A robot's wheel turns on this shaft, which is fixed for life in an 11 mm hole in the 1.52 mm steel floor of the wheel's cup. Measured forward from the floor's inner face, two bearings of 5 mm bore and 6.9 mm inner ring stand at 2.3–7.3 and 15.8–20.8 mm, with a spacer between. An M5 nut, 4.7 mm high, seats at 21.9 mm and clamps the stack; nothing may pass 27.3 mm. Behind the floor's back there is 1.38 mm of room, and from there a tool must hold the shaft while the nut is tightened. A 100 N knock acts across the axle at 16.55 mm, together with 24 N sideways at 36 mm radius. Floors are damp. Volume: 100,000 a year.

Damp and volume lead to stainless 304, cold headed, with the thread rolled and the journal ground to 4.995 mm. A 6.8 mm collar stops the rear inner ring.

The weakest section is the journal beside that collar: (100 × 14.25 + 870)/12.2 = 188 MPa. Annealed 304 yields near 205, so bending alone leaves 9%, and the hardening that cold forming gives has to cover the nut's pull.

The cup's thin floor needs wide support, so a 15 mm flange, 1.5 mm thick, lies in front of it. Behind, the 11 mm tail is hollowed to 9.4 mm, which leaves a thin lip that is rolled out to 14 mm. It stands 0.7 mm proud, inside the room given. A 4 mm hexagon socket, 2 mm deep at the bottom of the hollow, takes the key for tightening.

The part in CadQuery (millimetres):

```python
"""Shaft, drawn with its lip rolled over the cup's floor.

z is the axle and points forward; the floor's inner face lies at z = -22.3.
"""

import math

import cadquery as cq

SHEET, SHEETS = 0.5, 16
STACK = SHEET * SHEETS
STACK_Z = -11
STACK_BACK_Z = STACK_Z - STACK
CUP_T = 1.52
CUP_FLOOR_Z = -22.3
CUP_BACK_Z = CUP_FLOOR_Z - CUP_T
SHAFT_D, SHAFT_PITCH = 5, 0.8
JOURNAL_D = SHAFT_D - 0.005
RECESS_Z = -1.5
TUBE_END_Z = STACK_BACK_Z - 1
COLLAR_D = 6.8
SHAFT_FLANGE_D, SHAFT_FLANGE_T = 15, 1.5  # flange and rolled lip spread the wheel's moment over the cup's floor
TAIL_D, RIVET_D, RIVET_H = 11, 14, 0.7
HOLLOW_D, HOLLOW_Z = 9.4, CUP_BACK_Z + 0.2  # the tail ends in a thin lip, which an orbital riveter rolls over
HEX_AF, HEX_DEPTH = 4, 2  # a key holds the shaft here while the nut is tightened
SHIM_T = 0.5
SHIELD_T = 0.61
NUT_H = 4.7
NUT_Z = RECESS_Z + SHIM_T + SHIELD_T
SHAFT_TIP_Z = NUT_Z + NUT_H
THREAD_END_Z = NUT_Z - SHAFT_PITCH
THREAD_BLANK_D = SHAFT_D - 0.65 * SHAFT_PITCH


def shaft_shank():
    """Radius and level of the shaft's corners, from the threaded tip to the flange's back."""
    flange_z, journal_z = CUP_FLOOR_Z + SHAFT_FLANGE_T, THREAD_END_Z - SHAFT_PITCH
    return [(0, SHAFT_TIP_Z), (SHAFT_D / 2 - 0.4, SHAFT_TIP_Z), (SHAFT_D / 2, SHAFT_TIP_Z - 0.4), (SHAFT_D / 2, THREAD_END_Z),
            (THREAD_BLANK_D / 2, THREAD_END_Z), (THREAD_BLANK_D / 2, journal_z), (JOURNAL_D / 2, journal_z - 0.5), (JOURNAL_D / 2, TUBE_END_Z),
            (COLLAR_D / 2, TUBE_END_Z), (COLLAR_D / 2, flange_z), (SHAFT_FLANGE_D / 2, flange_z), (SHAFT_FLANGE_D / 2, CUP_FLOOR_Z), (TAIL_D / 2, CUP_FLOOR_Z)]


def hex_socket():
    return (
        cq.Workplane("XY", origin=(0, 0, HOLLOW_Z))
        .polygon(6, HEX_AF / math.cos(math.pi / 6))
        .extrude(HEX_DEPTH)
    )


lip_z = CUP_BACK_Z - RIVET_H
smallest, largest = cq.selectors.RadiusNthSelector(0), cq.selectors.RadiusNthSelector(-1)
shaft = (
    cq.Workplane("XZ")
    .polyline(shaft_shank() + [(TAIL_D / 2, CUP_BACK_Z), (RIVET_D / 2, CUP_BACK_Z), (RIVET_D / 2, lip_z),
                               (HOLLOW_D / 2, lip_z), (HOLLOW_D / 2, HOLLOW_Z), (0, HOLLOW_Z)])
    .close()
    .revolve(360, (0, 0, 0), (0, 1, 0))
    # rolled lip
    .faces("<Z").edges(smallest).fillet(RIVET_H)
    .faces("<Z").edges(largest).fillet(0.3)
    # flange rim
    .edges(largest).fillet(0.3)
    .cut(hex_socket())
)

result = shaft
```
